Pallets run against this pin, which slides in and out of a pneumatic cylinder. Its datum is the shoulder that clamps a cover onto the piston. Behind it the cover and piston have a 9 mm bore to 9 mm depth, with a chamfer 0.4 mm wide and 0.7 mm deep at its mouth, then an M8 × 1 thread from 9.5 to 15.9 mm; the cover meets the piston at 3.2 mm, and the piston ends at 19.9 mm. A 7 × 1 mm O-ring must seal the pin in the piston's part of that bore, as air can pass between cover and piston. Ahead, the pin runs in a 12 mm bush and lip seal, which slips on over the tip. A pallet strikes with 1,370 N at 40.3 mm, the bush bears at 21.3 mm, and a ring on the piston bears 15.2 mm behind. The tip must reach at least 46.3 mm. The pin is tightened to 5 N m, and no tool may touch its running surface. The place is indoors and dusty; 5,000 are needed a year.

The blow bends the pin by 1,370 × 19 = 26 N m at the bush, or 155 MPa in a 12 mm section. Cold-drawn 303 stainless yields at 400 MPa or more and needs no plating, so the pin is turned from bar and its running length ground to f8.

It ends 47.8 mm ahead of the shoulder. A rounded 20 degree cone, 1.5 mm long, opens the seal's lips in assembly. Behind the shoulder, the pilot stops at 7.5 mm and the thread starts at 9 mm, both short of the piston's own steps, so the shoulder seats first. The O-ring groove leaves 7.4 mm and is the weakest place: 713 × 9.95 mm gives 178 MPa, plus about 73 MPa from tightening. A broached 4 mm hexagon in the tail takes the torque from behind.

CAD program (CadQuery, mm):

```python
"""Stop pin. From its shoulder at z = 0."""

import math
import cadquery as cq

STROKE = 15  # +1/-0
TRAVEL = STROKE + 0.5  # pad to pad, in the middle of the stroke's tolerance
REAR_T = 12
BARREL_L = 46.5
FRONT_T = 11.5
BREAK = 0.2  # broken edges
LEAD = 0.4  # lead-in chamfers
M8 = 8
SCREW_POINT = 0.7
REAR_SPIGOT_L = 4
DRILL_POINT = 140
PIN_SIZE = 12
PIN_D = PIN_SIZE - 0.03
PIN_OUT = 30  # tip beyond the front face, extended
TIP_LEAD, TIP_ANGLE, TIP_BLEND = 1.5, 20, 2  # a rounded cone that opens the seal's lips
PILOT_SIZE, PILOT_L = 9, 7.5  # pilot and thread run-out both end within the piston's pilot bore, so that the shoulder seats
PILOT_D = PILOT_SIZE - 0.03
PILOT_GROOVE_D, PILOT_GROOVE_W, PILOT_GROOVE_AT = 7.4, 1.3, 5.9  # squeezes the cord by a fifth; its middle, from the shoulder
TAIL_L = 18.6  # pilot and thread
KEY_AF, KEY_DEPTH = 4.05, 4  # socket in the tail, for a 4 mm hexagon bit
KEY_CORE_D, KEY_CORE_DEPTH = 4.2, 5
LAND = 1
GUIDE_GROOVE_W = 4
SEAL_GROOVE_W = 3
HUB_L = 5
COVER_T = 1.5
PAD_H = 2.5
NOSE_L = 1.7
REAR_L = REAR_T + REAR_SPIGOT_L
GUIDE_FROM = NOSE_L + LAND
SEAL_FROM = GUIDE_FROM + GUIDE_GROOVE_W + LAND
HUB_FROM = SEAL_FROM + SEAL_GROOVE_W + LAND
PISTON_L = HUB_FROM + HUB_L
COVER_L = COVER_T + NOSE_L
FRONT_Y = REAR_T + BARREL_L
BODY_L = FRONT_Y + FRONT_T
TIP_Y = BODY_L + PIN_OUT
PISTON_Y = REAR_L + TRAVEL + PAD_H - NOSE_L
COVER_Y = PISTON_Y + PISTON_L
SHOULDER_Y = COVER_Y + COVER_L
PIN_L = TIP_Y - SHOULDER_Y


def turned(points):
    """A solid through (radius, z) points, revolved about z."""
    return cq.Workplane("XZ").polyline(points).close().revolve(360, (0, 0, 0), (0, 1, 0))


def cone_depth(d):
    """Length of a drill's point."""
    return d / 2 / math.tan(math.radians(DRILL_POINT / 2))


def circles(part, radius, z):
    """The round edges of that radius at that height."""
    return [e for e in part.edges("%CIRCLE").vals() if abs(e.radius() - radius) < 1e-3 and abs(e.Center().z - z) < 1e-3]


r, pilot, tail, core = PIN_D / 2, PILOT_D / 2, M8 / 2, KEY_CORE_D / 2
tip = r - TIP_LEAD * math.tan(math.radians(TIP_ANGLE))
near, far = PILOT_GROOVE_W / 2 - PILOT_GROOVE_AT, -PILOT_GROOVE_W / 2 - PILOT_GROOVE_AT

pin = turned([
    (0, -TAIL_L), (tail - SCREW_POINT, -TAIL_L), (tail, SCREW_POINT - TAIL_L), (tail, -PILOT_L - pilot + tail), (pilot, -PILOT_L), (pilot, 0),
    (r - BREAK, 0), (r, BREAK), (r, PIN_L - TIP_LEAD), (tip, PIN_L), (0, PIN_L)])
pin = pin.newObject(circles(pin, pilot, 0) + circles(pin, tip, PIN_L)).fillet(LEAD)
pin = pin.newObject(circles(pin, r, PIN_L - TIP_LEAD)).fillet(TIP_BLEND)

groove = turned([(PILOT_GROOVE_D / 2, far), (r, far), (r, near), (PILOT_GROOVE_D / 2, near)])
key_core = turned([
    (0, -TAIL_L), (core + LEAD, -TAIL_L), (core, LEAD - TAIL_L), (core, KEY_CORE_DEPTH - TAIL_L),
    (0, KEY_CORE_DEPTH + cone_depth(KEY_CORE_D) - TAIL_L)])
key = cq.Workplane("XY", origin=(0, 0, -TAIL_L)).polygon(6, KEY_AF / math.cos(math.radians(30))).extrude(KEY_DEPTH)

result = pin.cut(groove).cut(key_core).cut(key)
```
